The tower of a benchtop robot has a cover in two halves. This is the front half, which the arm sticks out of and travels up and down in. 400 a year, on a small tooling budget.

Datum: tower axis, lower edge of the cover, mm.
- The rear half ends at x = 0. Outside it has a radius of 88, a height of 386.5 and an 11.5 bevel round the top; the two must line up. A strap inside bonds them.
- Frame: an upright edge at x = 72, y = 32 to 40, up to z = 365, with M3 threads at y = 36, z = 29.5, 179.5 and 329.5. A post with its face at x = 72 has one more at y = -36, z = 29.5.
- The arm is 30 wide, centred. Its top reaches z = 332.5, and a finger above it must not be trapped: leave 25 or more.
- A hand may push with 20 N. Wiped with ethanol.

A half cylinder opens toward its tool, so it suits thermoforming, whose single hollow tool fits a small budget. The shell is ABS with a 3 mm wall, trimmed, slotted and painted. Its roof falls by 1.2° from the seam so that it releases.

Frame and post both end at x = 72, so the front is flattened at x = 75 and the wall lies directly on them. Four countersunk M3 screws pull it flat, and a 20 N push near them goes straight into frame or post. Above z = 353 the flat runs out in a slope to the full radius, which keeps the upper rim the same as the rear half's.

The slot is 56 mm wide, 13 mm more than the arm on each side. It ends at z = 358, so 25.5 mm stays open above the raised arm. Beside it 18 mm of flat remains for the screws. The slot is open at the foot, so the finished cover can be lowered over the frame.

The part in CadQuery (millimetres):

```python
"""Front shell."""

from math import radians, tan
import cadquery as cq

TOWER_D, TOWER_Z, TOWER_H, TOWER_CHAMFER, SHELL_WALL, SEAM = 176, 135.5, 386.5, 11.5, 3, 0.5
ROOF_DRAFT = 1.2  # the top falls away from the seam
FLAT_X, BROW_Z, BROW_RISE, SLOT_W, SLOT_H, SLOT_R = 75, 353, 8, 56, 358, 6  # at the top of its stroke the arm leaves 25 for a finger
SHELL_Y = 36
SHELL_ZS = (165, 315, 465)
CLEAR = {2: 2.4, 2.5: 2.9, 3: 3.4, 4: 4.5}
SINK = {2: 4.4, 3: 6.3, 4: 9.4}

SHELL_HOLES = [(SHELL_Y, z) for z in SHELL_ZS] + [(-SHELL_Y, SHELL_ZS[0])]


def tower_body(inset, bottom):
    """The tower's outside, or with an inset its inside, as the front shell has it."""
    radius, top = TOWER_D / 2 - inset, TOWER_H - inset
    rim = TOWER_H - TOWER_CHAMFER - inset * tan(radians(22.5))
    tower = (
        cq.Workplane("XZ")
        .polyline([(0, bottom), (radius, bottom), (radius, rim), (radius - 20, rim + 20), (0, rim + 20)])
        .close()
        .revolve(360, (0, 0), (0, 1))
    )
    fall = TOWER_D * tan(radians(ROOF_DRAFT))
    roof = (
        cq.Workplane("XZ")
        .polyline([(-TOWER_D, top + fall), (TOWER_D, top - fall), (TOWER_D, top + TOWER_D), (-TOWER_D, top + TOWER_D)])
        .close()
        .extrude(TOWER_D, both=True)
    )
    # the flat under the brow
    brow_end = BROW_Z + (TOWER_D - FLAT_X) * BROW_RISE / (TOWER_D / 2 - FLAT_X)
    flat = (
        cq.Workplane("XZ")
        .polyline([(FLAT_X, bottom - 10), (TOWER_D, bottom - 10), (TOWER_D, brow_end), (FLAT_X, BROW_Z)])
        .close()
    )
    if inset:
        flat = flat.offset2D(inset)
    return tower.cut(roof).cut(flat.extrude(TOWER_D, both=True))


front_half = (
    cq.Workplane("YZ", origin=(SEAM / 2, 0, 0))
    .rect(2 * TOWER_D, 4 * TOWER_H)
    .extrude(TOWER_D)
)
shell = tower_body(0, 0).cut(tower_body(SHELL_WALL, -5)).intersect(front_half)

slot = (
    cq.Workplane("YZ", origin=(FLAT_X - 2 * SHELL_WALL, 0, 0))
    .rect(SLOT_W, 2 * SLOT_H)
    .extrude(TOWER_D / 2)
    .edges("|X")
    .fillet(SLOT_R)
)

# Clearance holes, countersunk for ISO 7046 heads.
front = (
    shell.cut(slot)
    .copyWorkplane(cq.Workplane("YZ", origin=(FLAT_X, 0, 0)))
    .pushPoints([(y, z - TOWER_Z) for y, z in SHELL_HOLES])
    .cskHole(CLEAR[3], SINK[3], 90, depth=SHELL_WALL)
)

result = front
```
